The hull joins all groups of a tracked robotic pool cleaner and encloses its suction chamber. Sizes run from the robot's middle, x across, y along, floor at z = 0. It holds the middles of two 12 mm axles (y ±196, z 50), two 23 mm bushes (z 110, shouldered at x ±177.5), side frames at x ±212.5, bolted with 9 mm pilots against x ±179.5 at y ±61, z 100 and y ±40, z 45, and wheels bored 14.3 mm (y ±104, z 37), on posts to whose ends the frames are bolted too. The motor unit's top bears at z 179, with 7.4 mm dowel holes at x ±81, y ±61; handle brackets on x ±174, at y ±42, z 208 and y 0, z 198; the shell's 8.5 mm bosses stand at z 188, x ±110, y ±98. An 11 mm cable with a 21 mm plug enters the right side (+x) at y 24, z 151; its clamp is screwed on x 174 at y 4 and 44. An 88 mm propeller turns at z 217 to 233, out of reach of a 5.6 mm finger from above. A lid closes the bottom at z 20, held by lock tabs screwed on x ±174.5 at y ±9, z 58. Rubber valves, 46 mm across with 6 mm studs, drain the chamber through its sides at y ±38, z 76. The wet robot weighs 250 N, hung from the brackets or standing on the axles. Chlorinated water; 5,000 a year.

One moulding has to place axles, bushes, motor unit and handle to each other, so everything grows from a single ABS box. It is 342 by 288 mm at its mouth, with 3 mm walls and 1 degree of draft. The core forms the inside; two slides form the sides with their bosses.

The propeller's duct is 92 mm, which leaves 2 mm all round. Across its top lies a guard 4 mm deep with 4.8 mm gaps, too narrow for the finger.

Each axle's middle rests in a stay outside the end wall. Its bore is an arch between two cradles, so the mould's halves form it without a slide. Even if the middle took an axle's whole 125 N, the web would see 125 × 20 × 6 / (2.7 × 25²) = 9 MPa at its weakest section, 20 mm from the axle.

Posts for the lower wheels reach out to the side frames. The bolted bosses have 6.4 mm holes for M5 inserts. Two 3 mm vents let air out of the arched deck.

The part in CadQuery (millimetres):

```python
"""Hull."""

import math
import cadquery as cq

WALL = 3
DRAFT = 1
PIN_DRAFT = 0.7
SLIP = 0.3  # play between mouldings
SIDES = [cq.Location(cq.Plane((0, 0, 0), (0, way, 0), (way, 0, 0))) for way in (1, -1)]  # right and left, z outward
ST42, ST35, ST29 = (4.2, 8, 3.5, 3.4, 4.6), (3.5, 6.6, 2.9, 2.8, 4), (2.9, 5.5, 2.4, 2.3, 3.2)
PILOT, CLEAR = 3, 4
INSERT_D, INSERT_L = 6.4, 8  # hole for an M5 heat-set insert
BOSS_D, SMALL_BOSS_D = 9, 7.5
AXLE_Y = 196
AXLE_Z = 50
AXLE_D = 12
ROLLER_HUB = (AXLE_D + SLIP, 18, 12)  # bore, outside and length of the hubs that turn on the axle; the stays have the same bore
STAY_X, STAY_BLOCK, STAY_ARCH, STAY_T, STAY_TOP = 16, 18, 6, 3.4, 66  # the hull's arm that holds the middle of each axle
DRIVE_Z = 110
GUIDE_AT, ROAD_AT = (61, 100), (104, 37)  # y and z of the side frames' upper bolts, and of the lower wheels
GUIDE_POSTS, ROAD_POSTS = ([(y, z), (-y, z)] for y, z in (GUIDE_AT, ROAD_AT))
PLAIN_POSTS = [(40, 45), (-40, 45)]
POST_D = 14
POST_FOOT = 179.5
POST_PILOT = (9, 3.5)
PULLEY_BUSH = (20, 23, 11.5, 30, 1.5)  # bore, outside, length, flange and its thickness
HULL_BUSH_X = 177.5
FRAME_X = 212.5
HULL_W, HULL_L, HULL_Z, HULL_R, HULL_ROUND = 342, 288, 20, 14, 6
DECK_Z, DECK_R = 225, 260
DUCT_D, DUCT_Z = 92, (214, 241)
GUARD_GAP, GUARD_BAR, GUARD_H, GUARD_SLOTS, GUARD_SPOKES = 4.8, 1.5, 4, 6, 6  # fixed guard over the propeller: a child's finger (5.6 mm) stays out
DECK_VENT_X, VENT_D = 100, 3  # air leaves at the deck's crown as the robot sinks
BOX_MOUNTS, BOX_MOUNT_Z, BOX_DOWEL = [(x, y) for x in (81, -81) for y in (61, -61)], 197, 7
SHELL_MOUNTS, SHELL_MOUNT_Z = [(x, y) for x in (110, -110) for y in (98, -98)], 185
CABLE_Y = 24
CABLE_Z = 151
CLAMP_X = 174
CLAMP_HOLE = 22.6
CLAMP_EARS = 20
SIDE_DRAINS = [(38, 76), (-38, 76)]
SIDE_DRAIN_HOLES = (6, 14, 10)
BRACKET_X = 174
BRACKET_SCREW = (42, 208)
KNOB_Z = 198
BOX_RIM = 175
BOX_WALL = 4
STUD_D = 6
TAB_SCREWS = [(9, 58), (-9, 58)]
LOCK_X = 174.5


def slope(degrees):
    return math.tan(math.radians(degrees))


def pos(x, y=0):
    return cq.Location(cq.Vector(x, y, 0))


def polar(r, degrees):
    return pos(r * math.cos(math.radians(degrees)), r * math.sin(math.radians(degrees)))


def group(shapes):
    """Several solids, to be joined or cut in one step."""
    return cq.Workplane("XY").newObject(shapes)


def peg(d, start, end, draft=PIN_DRAFT):
    """A boss or core pin along z: d across at start, and narrower by its draft at end."""
    foot, way, length = cq.Vector(0, 0, start), cq.Vector(0, 0, 1 if end > start else -1), abs(end - start)
    if draft:
        return cq.Solid.makeCone(d / 2, d / 2 - length * slope(draft), length, foot, way)
    return cq.Solid.makeCylinder(d / 2, length, foot, way)


def rib(length, thickness, start, end, draft=PIN_DRAFT):
    """A drafted block along z, its root at start."""
    less = 2 * abs(end - start) * slope(draft)
    ends = [(length, thickness, start), (length - less, thickness - less, end)]
    corners = ((1, 1), (-1, 1), (-1, -1), (1, -1))
    return cq.Solid.makeLoft([cq.Wire.makePolygon([cq.Vector(a * x / 2, b * y / 2, z) for a, b in corners], close=True) for x, y, z in ends], True)


def hull_x(z):
    """The outer face of the hull's side at height z."""
    return HULL_W / 2 - (z - HULL_Z) * slope(DRAFT)


def hull_plan(z, inset=0):
    inset += (z - HULL_Z) * slope(DRAFT)
    plan = cq.Sketch().rect(HULL_W - 2 * inset, HULL_L - 2 * inset).vertices().fillet(HULL_R - inset)
    return cq.Workplane("XY", origin=(0, 0, z)).placeSketch(plan)


def hull_body(inset=0):
    """The hull's skin, or the room inside it."""
    deck = cq.Workplane("YZ", origin=(-HULL_W, 0, DECK_Z - DECK_R)).circle(DECK_R - inset).extrude(2 * HULL_W)
    return (
        hull_plan(HULL_Z - inset, inset)
        .extrude(DECK_Z, taper=DRAFT)
        .intersect(deck)
        .faces(">Z")
        .edges()
        .fillet(HULL_ROUND - inset)
    )


def holed(holes, start, end):
    """The core pins for a ring of holes: count, radius, diameter."""
    count, ring, hole = holes
    return [peg(hole, start, end).moved(polar(ring, 360 * k / count)) for k in range(count)]


def stay_foot():
    """The lower edge (y, z) of the rear axle's stay."""
    return [(HULL_L / 2, HULL_Z), (AXLE_Y - STAY_BLOCK / 2, AXLE_Z - STAY_BLOCK / 2)]


def axle_stay():
    """Its bore is an arch between two cradles, which the halves of the mould form by turns."""
    low, high, bore, inner = AXLE_Z - STAY_BLOCK / 2, AXLE_Z + STAY_BLOCK / 2, ROLLER_HUB[0], HULL_L / 2 - WALL
    flare = STAY_BLOCK / 2 * slope(3)
    arch = rib(2 * (STAY_ARCH + flare), bore + 2 * flare, low, AXLE_Z, 3)
    cradle = rib(2 * (STAY_X + flare), bore + 2 * flare, high, AXLE_Z, 3)
    return (
        cq.Workplane("YZ")
        .polyline([(inner, HULL_Z), *stay_foot(), (AXLE_Y, low), (AXLE_Y, high - 1), (inner, STAY_TOP)])
        .close()
        .extrude(STAY_T, both=True)
        .intersect(cq.Workplane(obj=rib(STAY_T, 3 * AXLE_Y, HULL_Z, STAY_TOP)))
        .union(rib(2 * STAY_X, STAY_BLOCK, low, high).moved(pos(0, AXLE_Y)))
        .cut(arch.moved(pos(0, AXLE_Y)))
        .cut(group([cradle.moved(pos(x, AXLE_Y)) for x in (STAY_X + STAY_ARCH, -STAY_X - STAY_ARCH)]))
        .cut(peg(bore, STAY_X, -STAY_X, 0).moved(SIDES[0] * pos(AXLE_Y, AXLE_Z)))
    )


def guard_slots():
    """The ring slots through the top of the pump duct."""
    top, under, flare = DUCT_Z[1], DUCT_Z[1] - GUARD_H, GUARD_H * slope(DRAFT)
    slots = cq.Workplane("XZ")
    for r in (DUCT_D / 2 - k * (GUARD_GAP + GUARD_BAR) for k in range(GUARD_SLOTS)):
        slots = slots.polyline([(r, under), (r + flare, top), (r - GUARD_GAP - flare, top), (r - GUARD_GAP, under)]).close()
    slots = slots.revolve(360, (0, 0, 0), (0, 1, 0))
    spoke = rib(DUCT_D / 2, 2.4, under, top, DRAFT).moved(pos(DUCT_D / 4 + 1))
    return slots.cut(group([spoke.rotate(cq.Vector(0, 0, 0), cq.Vector(0, 0, 1), 360 * k / GUARD_SPOKES) for k in range(GUARD_SPOKES)]))


low, high, r = *DUCT_Z, DUCT_D / 2
wells = [(pos(*p), z) for places, z in ((BOX_MOUNTS, BOX_MOUNT_Z), (SHELL_MOUNTS, SHELL_MOUNT_Z)) for p in places]
bracket = [BRACKET_SCREW, (-BRACKET_SCREW[0], BRACKET_SCREW[1]), (0, KNOB_Z)]
bosses = [
    *[(p, POST_D + 2, POST_FOOT, INSERT_D) for p in GUIDE_POSTS],  # place, diameter, face, bore
    *[(p, POST_D, POST_FOOT, INSERT_D) for p in PLAIN_POSTS],
    *[(p, 13, BRACKET_X, INSERT_D) for p in bracket],
    *[(p, SMALL_BOSS_D, LOCK_X, ST29[PILOT]) for p in TAB_SCREWS],
    ((0, DRIVE_Z), PULLEY_BUSH[1] + 2 * WALL + 1, HULL_BUSH_X, PULLEY_BUSH[1]),
]
bosses = [(side * pos(*p), p[1], *sizes) for side in SIDES for p, *sizes in bosses]
bosses += [(SIDES[0] * pos(CABLE_Y + way * CLAMP_EARS, CABLE_Z), CABLE_Z, SMALL_BOSS_D, CLAMP_X, ST35[PILOT]) for way in (1, -1)]

stay = axle_stay()
hull = hull_body().union(peg(DUCT_D + 2 * WALL + 0.6, low, high)).union(stay).union(stay.rotate((0, 0, 0), (0, 0, 1), 180))
room = hull_body(WALL).cut(group([peg(DUCT_D + 2 * WALL + 1.4, DECK_Z, low), *[peg(16, DECK_Z, z).moved(at) for at, z in wells]]))
hull = hull.cut(room)
hull = hull.cut(hull_plan(HULL_Z, WALL - 0.8).extrude(2, taper=30))  # lead-in for the bottom lid

# pump duct
duct = (
    cq.Workplane("XZ")
    .polyline([(0, low), (r + 1.6, low), (r + 0.25, low + 4), (r, high - GUARD_H), (0, high - GUARD_H)])
    .close()
    .revolve(360, (0, 0, 0), (0, 1, 0))
)
hull = hull.cut(duct).cut(guard_slots())
hull = hull.cut(group([peg(VENT_D, DECK_Z + 1, DECK_Z - WALL - 1, 0).moved(pos(x)) for x in (DECK_VENT_X, -DECK_VENT_X)]))

# wells in the deck
hull = hull.cut(group([peg(10.8, DECK_Z + 1, z + WALL).moved(at) for at, z in wells]))
hull = hull.cut(group([peg(ST42[CLEAR], SHELL_MOUNT_Z, SHELL_MOUNT_Z + WALL, 0).moved(pos(*p)) for p in SHELL_MOUNTS]))

# posts for the motor unit, each with a dowel that enters its lid
lid = BOX_RIM + BOX_WALL
hull = hull.union(group([pin.moved(pos(*p)) for p in BOX_MOUNTS for pin in (peg(BOSS_D + 1, BOX_MOUNT_Z, lid), peg(BOX_DOWEL, lid, lid - 2, 5))]))
hull = hull.cut(group([peg(ST42[PILOT], lid - 2, BOX_MOUNT_Z - 1).moved(pos(*p)) for p in BOX_MOUNTS]))

posts = [side * pos(*p) for side in SIDES for p in ROAD_POSTS]
hull = hull.union(group([peg(d, hull_x(z) - 1, face).moved(at) for at, z, d, face, bore in bosses]))
hull = hull.union(group([pin.moved(at) for at in posts for pin in (peg(POST_D + 2.5, HULL_W / 2 - 1, POST_FOOT), peg(POST_D, POST_FOOT, FRAME_X))]))

bores = [peg(bore, face, hull_x(z) - WALL - 0.5, 0).moved(at) for at, z, d, face, bore in bosses]
bores += [
    pin.moved(at)
    for at in posts
    for pin in (peg(INSERT_D, FRAME_X, FRAME_X - INSERT_L, 0), peg(INSERT_D, FRAME_X - INSERT_L, HULL_W / 2 - WALL - 1))
]
pilots = [peg(POST_PILOT[0] + 0.2, POST_FOOT, POST_FOOT - POST_PILOT[1], 0).moved(side * pos(*p)) for side in SIDES for p in GUIDE_POSTS + PLAIN_POSTS]
outside, inside = HULL_W / 2, hull_x(CABLE_Z) - WALL - 1
drains = [
    pin.moved(side * pos(*p))
    for side in SIDES
    for p in SIDE_DRAINS
    for pin in [peg(STUD_D, outside, inside, 0), *holed(SIDE_DRAIN_HOLES, outside, inside)]
]
cable = peg(CLAMP_HOLE, outside, inside, 0).moved(SIDES[0] * pos(CABLE_Y, CABLE_Z))
hull = hull.cut(group([*bores, *pilots, *drains, cable]))

result = hull
```
